Behind a transfer cart's frame, a flat steel hood shelters the control box. Two brackets, one near each end, hold the hood to the rear channel beam. Design the bracket. Datum: the outer face of the beam's web, at the hood's underside.

- The hood is 6 mm plate and reaches 356 rearward.
- The beam's lower flange reaches 66 rearward, with its upper face 162 below the datum.
- A hand control hangs below one of the brackets, 169 to 253 behind the datum. When it is lifted out of its holder, its top rises to 152 below the datum.
- The control box's side wall stands 16 mm inboard.
- A person may lean or step on the hood's outer corner: 1 kN, all on one bracket.
- Workshop use, painted with the frame; 120 a year.

A single flat plate does this, laser-cut from 8 mm S235 and welded to web, flange and hood. There is nothing to fold.

Inside the channel the plate is the full 162 deep, so it stands on the lower flange as well as against the web. From the flange's tip its lower edge rises to a nose 55 deep. That taper leaves about 30 mm over the hand control as it is lifted out, where a plate of full depth would block it. It also follows the moment, which falls to nothing at the outer end.

With 1 kN at 356 from the web, the root sees 356 N m. A section 162 x 8 has 35 cm³, so the stress is 10 MPa. Strength is no issue.

The top edge ends 12 mm short of the hood's edge, which leaves room for the weld to end under the plate and keeps the bracket's nose out of the way.

The part in FreeCAD (millimetres):

```python
"""Hood gusset."""

import FreeCAD as App
import Part
from FreeCAD import Vector

DECK_Z = 720
DECK_T = 12
CHANNEL_H, CHANNEL_TOE, CHANNEL_T = 200, 75, 9  # the channel's roots and toes are square
BEAM_TOP = DECK_Z - DECK_T
BEAM_FOOT = BEAM_TOP - CHANNEL_H
HOOD_Z = 685
HOOD_T = 6
HOOD_REACH = 290
GUSSET_T = 8
GUSSET_SETBACK = 12
GUSSET_NOSE = 55
HOOD_L = HOOD_REACH + CHANNEL_TOE - CHANNEL_T
SKIRT_TOP = BEAM_FOOT + CHANNEL_T

reach, depth = HOOD_L - GUSSET_SETBACK, HOOD_Z - HOOD_T - SKIRT_TOP
outline = Part.makePolygon([
    Vector(0, 0, 0),
    Vector(-reach, 0, 0),
    Vector(-reach, -GUSSET_NOSE, 0),
    Vector(CHANNEL_T - CHANNEL_TOE, -depth, 0),
    Vector(0, -depth, 0),
    Vector(0, 0, 0),
])
gusset = Part.Face(outline).extrude(Vector(0, 0, GUSSET_T))

result = gusset
Part.show(result)
```
